This floor closes the underside of a substation's switch bay, 1520 mm across (x) and 1060 mm long (y). Positions are from its middle. It lies on skid runners along both sides and on cross members at both ends. The switch's weight comes down through two uprights welded to a full-length wall at x 115.

Four single-core cables, up to 278 A each, pass at x 320, y −190, −30, 130 and 290; an aluminium gland plate of 620 × 140 mm, held by M6 bolts on 590 × 110 mm, covers their way through. A 50 × 6 mm earth bar passes at x 570, y 446, flat across x. A control cable rises at (632, −195) into a pipe of 18 mm bore, whose grommet has an 18.2 mm sleeve. Rain that gets in must run out, but no opening may pass a 12.5 mm ball. 40 are needed a year.

The wall at x 115 works as a deep beam between the cross members, so the floor only has to close the bay and carry light parts such as the gland plate. 3 mm S235 sheet is enough, and it takes three turns of an M6 thread, so the gland plate needs no loose nuts underneath.

Steel closed round one single-core cable would heat up. All four therefore share one opening, 560 × 80, where their currents cancel, and the aluminium plate separates them.

The earth bar has a 54 × 10 slot, which leaves 2 mm all round. The control cable has a 20 mm hole, which clears the grommet's sleeve. Two 10 mm drains at x ±600 lie inside the runners and pass the ball test. The outline and the openings are laser cut in one setting; then the four threads are tapped, and masked before painting.

The part in CadQuery (millimetres):

```python
"""Bay floor."""

import cadquery as cq

WIDTH = 1520
LENGTH = 3660
ROOM = 2600  # the transformer's share of the length
SHEET = 3
HALF = WIDTH / 2
BAY_MID = (ROOM + LENGTH) / 2
DRAIN_D = 10
DRAIN_X = 600
GUARD_FRAME_D = 50
GUARD_X = HALF - GUARD_FRAME_D
BAR_W = 50
BAR_T = 6
FLOOR_GLANDS = [(k - 1.5) * 160 for k in range(4)]
EXIT_X = 320
EXIT_Y = 3180
GLAND_WINDOW = 80
GLAND_RIM = 30
SHIELD_BAR = (570, LENGTH - 300)
EARTH_RISER_Y = LENGTH - 90
EARTH_SLOT = (BAR_W + 4, BAR_T + 4)
CONTROL_Y = 2870
COVER_D = 53
CONTROL_X = GUARD_X - COVER_D
SMALL_GLAND = 20
SUPPLY_AT = (65, -25)
RISER_AT = (CONTROL_X + SUPPLY_AT[1], CONTROL_Y + SUPPLY_AT[0])
BOTH = (-1, 1)


def corners(width, height, centre=(0, 0)):
    return [(centre[0] + i * width / 2, centre[1] + j * height / 2) for i in BOTH for j in BOTH]


def gland_layout(glands):
    """The opening under a row of glands, the size of their plate, and its bolts."""
    opening = (max(glands) - min(glands) + GLAND_WINDOW, GLAND_WINDOW)
    return opening, [size + 2 * GLAND_RIM for size in opening], corners(*(size + GLAND_RIM for size in opening))


opening, _, bolts = gland_layout(FLOOR_GLANDS)

# the row of glands runs along y
exit_plane = cq.Plane(origin=(EXIT_X, EXIT_Y - BAY_MID, 0), xDir=(0, 1, 0), normal=(0, 0, 1))
gland_exit = (
    cq.Workplane(exit_plane)
    .rect(*opening)
    .extrude(SHEET)
    .pushPoints(bolts)
    .circle(6 / 2)
    .extrude(SHEET)
)

result = (
    cq.Workplane("XY")
    .box(WIDTH, LENGTH - ROOM, SHEET, centered=(True, True, False))
    .cut(gland_exit)
    .pushPoints([(SHIELD_BAR[0], EARTH_RISER_Y + BAR_T - BAY_MID)])
    .rect(*EARTH_SLOT)
    .cutBlind(SHEET)
    .pushPoints([(RISER_AT[0], RISER_AT[1] - BAY_MID)])
    .circle(SMALL_GLAND / 2)
    .cutBlind(SHEET)
    .pushPoints([(side * DRAIN_X, 0) for side in BOTH])
    .circle(DRAIN_D / 2)
    .cutBlind(SHEET)
)
```
